A robot's steering rack, 25 mm wide and 16 mm high, is carried by two blocks that slide along a fixed 16 mm bar; 40 blocks are needed a year. Measured from the middle of the rack's underside above the block, the bar's axis lies 14 mm down and 16 mm ahead, a floor plate lies 31 mm down, a fixed post that the block passes stands 32 mm ahead, and reed sensors stand 9 mm behind, between 19 and 31 mm down, and must notice the block as it passes. The block's outer end, 15 mm from its middle, is also the steering's hard stop and takes 1.4 kN there; between its stops it carries up to 260 N up or down, in dust and without oil.

A milled 6061 block, 30 × 35.5 × 27 mm, fills the space and clears the floor by 4 mm.

An 18 mm reamed bore takes a self-lubricating polymer bush for the bar. On 16 × 30 mm, 260 N presses it with only 0.5 MPa, so it can run dry.

The rack is screwed down from above by two M5 screws. They stand 2 mm ahead of its centre line, which leaves 2.5 mm of metal between thread and bore. A 4 mm dowel between them takes the blow at the hard stop: 1.4 kN on 12.6 mm² is 110 MPa in shear, which a steel pin bears without help from the screws.

The rear face stops 2.5 mm short of the sensors. A pocket in it, 6.1 mm wide and 3 deep, holds a magnet flush at their height.

The part in FreeCAD (millimetres):

```python
"""Rack guide. Built from its underside, 27 below the rack's underside and under the rack's centre line; y points ahead, z up."""

import FreeCAD as App
import Part
from FreeCAD import Vector

PITCH = {3: 0.5, 4: 0.7, 5: 0.8, 6: 1, 8: 1.25, 10: 1.5, 12: 1}
DOWEL_HOLE = {4: 3.97, 8: 7.97, 16: 15.97}  # reamed for a press fit on ISO 2338 m6
TYRE_R = 254
BLOCK_Z = 51
BLOCK_H = 63
SPRING_Z = TYRE_R + BLOCK_Z + BLOCK_H
SPRING_FITTED = 145
SLEEVE_SKIRT = 88
SLEEVE_L = 275
ARM_T = 15
SLEEVE_Z = SPRING_Z + SPRING_FITTED - SLEEVE_SKIRT
SLEEVE_STEM = [(38, 95.5), (37.5, 96), (22.95, 96), (22.95, 113.5), (22.45, 114), (19.99, 114), (19.99, 127), (19.8, 128), (19.8, 212), (19.99, 213), (19.99, 231),
               (19.8, 232), (19.8, SLEEVE_L - 1), (19.2, SLEEVE_L)]
ARM_Z = SLEEVE_Z + SLEEVE_STEM[2][1]
RACK_H = 16
RACK_Z = ARM_Z + ARM_T - RACK_H
GUIDE_L = 30
GUIDE_H = 27
GUIDE_Y = (-6.5, 29)
GUIDE_BORE = 18
GUIDE_THREAD = 16
GUIDE_SCREWS = [(-8, 2), (8, 2)]
GUIDE_DOWEL = (0, 2)
DOWEL_IN = 5.5
MAGNET = (6.1, 3)
BAR_Y = 16
BAR_RISE = 17
STEER_PLATE_T = 5
TUBE = 30
RAIL_Z = 454
RAIL_TOP = RAIL_Z + TUBE
DOWN = Vector(0, 0, -1)


def drilled(place, radius, deep):
    """A blind hole down from place, with the drill's point below deep."""
    hole = Part.makeCylinder(radius, deep, place, DOWN)
    point = Part.makeCone(radius, 0, 0.6 * radius, place + DOWN * deep, DOWN)
    return hole.fuse(point)


def tapped(place, d, depth):
    """A blind thread, drilled three pitches deeper."""
    core, deep = (d - PITCH[d]) / 2, depth + 3 * PITCH[d]
    return drilled(place, core, deep).fuse(Part.makeCylinder(d / 2, depth, place, DOWN))


def dowel_seat(place):
    """A blind reamed hole for a dowel of 4."""
    return drilled(place, DOWEL_HOLE[4] / 2, DOWEL_IN + 1)


def slab(size, height, radius, centre=(0, 0)):
    """A block with round upright corners."""
    corner = Vector(centre[0] - size[0] / 2, centre[1] - size[1] / 2, 0)
    block = Part.makeBox(size[0], size[1], height, corner)
    upright = [e for e in block.Edges if e.BoundBox.ZLength > height / 2]
    return block.makeFillet(radius, upright)


STEER_PLATE_Z = RAIL_TOP + STEER_PLATE_T
MAGNET_UP = 5

bar_z = BAR_RISE - (RACK_Z - GUIDE_H - STEER_PLATE_Z)
guide = slab((GUIDE_L, GUIDE_Y[1] - GUIDE_Y[0]), GUIDE_H, 2, centre=(0, sum(GUIDE_Y) / 2))
guide = guide.cut(Part.makeCylinder(GUIDE_BORE / 2, GUIDE_L, Vector(-GUIDE_L / 2, BAR_Y, bar_z), Vector(1, 0, 0)))
for x, y in GUIDE_SCREWS:
    guide = guide.cut(tapped(Vector(x, y, GUIDE_H), 5, GUIDE_THREAD))
guide = guide.cut(dowel_seat(Vector(*GUIDE_DOWEL, GUIDE_H)))
guide = guide.cut(Part.makeCylinder(MAGNET[0] / 2, MAGNET[1], Vector(0, GUIDE_Y[0], MAGNET_UP), Vector(0, 1, 0)))

result = guide.removeSplitter()
Part.show(result)
```
